At the fingertip an air-driven actuator comes to its end: this link must bend like the hinge under it, by up to 50°, and close the air in. It is not moulded by itself: each actuator is blown and fitted in one seamless length of five or seven links, which only the drawing parts, in the middle of each clip. The datum is the middle of the end holder. Toward the hand the holder has a bore of 11.2 mm, then a blind chamber 5.1 mm long and 14.1 mm across, centred on the datum. A clip with a 14.2 mm bore, 9 mm long, lies 23 mm back. The hinge is a tape 18 mm below the axis. Pressure reaches 1.1 bar, and vacuum pulls the link out of its holder with up to 11 N. It meets sweat and cleaner for 500,000 cycles, and 100,000 are made a year.

A separate end cap would need a seal at the most exposed spot of the glove. Blow moulding closes the end in the same 0.6 mm skin of copolyester elastomer.

Behind the last fold the skin narrows to a waist of 11 mm, which lies in the holder's bore. Then it swells to a bead 14 mm across and 4.8 mm long in the chamber. The step between them is 1.5 mm deep, and takes the 11 N of vacuum pull on the holder's wall. A 1.5 mm bevel rounds off the bead's blind end.

Four folds, 21 mm over the crests, give the bend. Where the last flank meets the waist, the corner is rounded by 0.5 mm, since a sharp foot would crack first. The other end is half a neck, 14 mm across, for the clip. There the skin runs on unbroken into the next link, so it needs no seal.

The part in CadQuery (millimetres):

```python
"""Tip bellows. x runs to the fingertip; the brief's datum, the middle of the end holder, lies at x = 115."""

import math
import cadquery as cq

PITCH = 23  # from clip to clip
CLIP_W = 9
CREST_D, ROOT_D, FOLDS = 21, 12, 4
SKIN = 0.6  # at crests, flanks and roots alike: the parison is extruded thicker where it becomes a crest
CREST_R, ROOT_R = 1.1, 0.5
NECK_D = 14
NECK_L = 7.6
NECK_GROOVE = 3
WAIST_D, BEAD_X = 11, 2.4  # each end has a bead behind the collar of its holder, on which the vacuum pulls
NOZZLE_D = 8
NOZZLE_BORE = 7.1
NOZZLE_END = 5.5
SHORT = 5


def fold_arcs(middle, inside):
    """Roots and crests of one fold group, each as three points. It begins and ends with a root, at a clip's face"""
    crest, root = CREST_D / 2 - CREST_R, ROOT_D / 2 + ROOT_R
    step, rise = (PITCH - CLIP_W) / FOLDS / 2, crest - root
    lean = math.atan2(step, rise) - math.asin((CREST_R + ROOT_R) / math.hypot(step, rise))
    cos, sin = math.cos(lean), math.sin(lean)
    arcs = []
    for k in range(-1, 2 * FOLDS):
        x = middle + (k + 1 - FOLDS) * step
        y, r, way = (root, ROOT_R + inside * SKIN, -1) if k % 2 else (crest, CREST_R - inside * SKIN, 1)
        arcs.append([(x - r * cos, y + way * r * sin), (x, y + way * r), (x + r * cos, y + way * r * sin)])
    return arcs


def bellows_body(groups, inside=False):
    """A digit's whole bellows as a solid, or the air in it: nozzle, fold groups, necks and closed tip. The root holder is the origin."""
    skin = SKIN if inside else 0
    neck, waist, face, tip = NECK_D / 2 - skin, WAIST_D / 2 - skin, CLIP_W / 2 + ROOT_R, groups * PITCH
    nozzle, end = (NOZZLE_BORE if inside else NOZZLE_D) / 2, -NOZZLE_END
    outline = cq.Workplane("XY").moveTo(end, 0)
    run = [(end, nozzle), (skin / 2 - BEAD_X, nozzle), (skin / 2, neck), (BEAD_X - skin - 0.4, neck), (BEAD_X - skin - 0.1, neck - 0.3),
           (BEAD_X - skin, nozzle), (face + skin, nozzle), (face + skin, waist)]
    for k in range(1, groups + 1):
        first, last = 1 if k == 1 else 0, -1 if k == groups else None  # at an end holder the flank runs on to the waist
        for start, middle, stop in fold_arcs((k - 0.5) * PITCH, inside)[first:last]:
            for x, y in [*run, start]:
                outline = outline.lineTo(x, y)
            outline = outline.threePointArc(middle, stop)
            run = []
        if k < groups:
            half = [(0.4 + skin / 3, ROOT_D / 2 - skin), (NECK_GROOVE / 2 + skin / 3, neck), (NECK_L / 2 - skin, neck)]
            run = [(k * PITCH + side * x, y) for side in (-1, 1) for x, y in half[::side]]
    near, far, bevel = tip - BEAD_X + skin, tip + BEAD_X - skin, 1.5 - 0.6 * skin
    for x, y in [(tip - face - skin, waist), (near, waist), (near + 0.1, neck - 0.3), (near + 0.4, neck), (far - bevel, neck), (far, neck - bevel), (far, 0)]:
        outline = outline.lineTo(x, y)
    profile = cq.Face.makeFromWires(outline.close().val())

    corners = [(tip - face - skin, waist)]  # the end flanks' feet and the necks' shoulders
    if not inside:
        corners += [(face, nozzle), *[(k * PITCH + side * NECK_L / 2, neck) for k in range(1, groups) for side in (-1, 1)]]
    vertices = [min(profile.Vertices(), key=lambda v: (v.Center() - cq.Vector(x, y, 0)).Length) for x, y in corners]
    profile = profile.fillet2D(ROOT_R + skin, vertices)
    return cq.Workplane("XY").add(profile).revolve(360, (0, 0, 0), (1, 0, 0))


groups = SHORT

outside, inside = bellows_body(groups), bellows_body(groups, inside=True)
last_group = cq.Workplane("YZ", origin=((groups - 1) * PITCH, 0, 0)).circle(CREST_D).extrude(2 * PITCH)

result = outside.cut(inside).intersect(last_group)
```
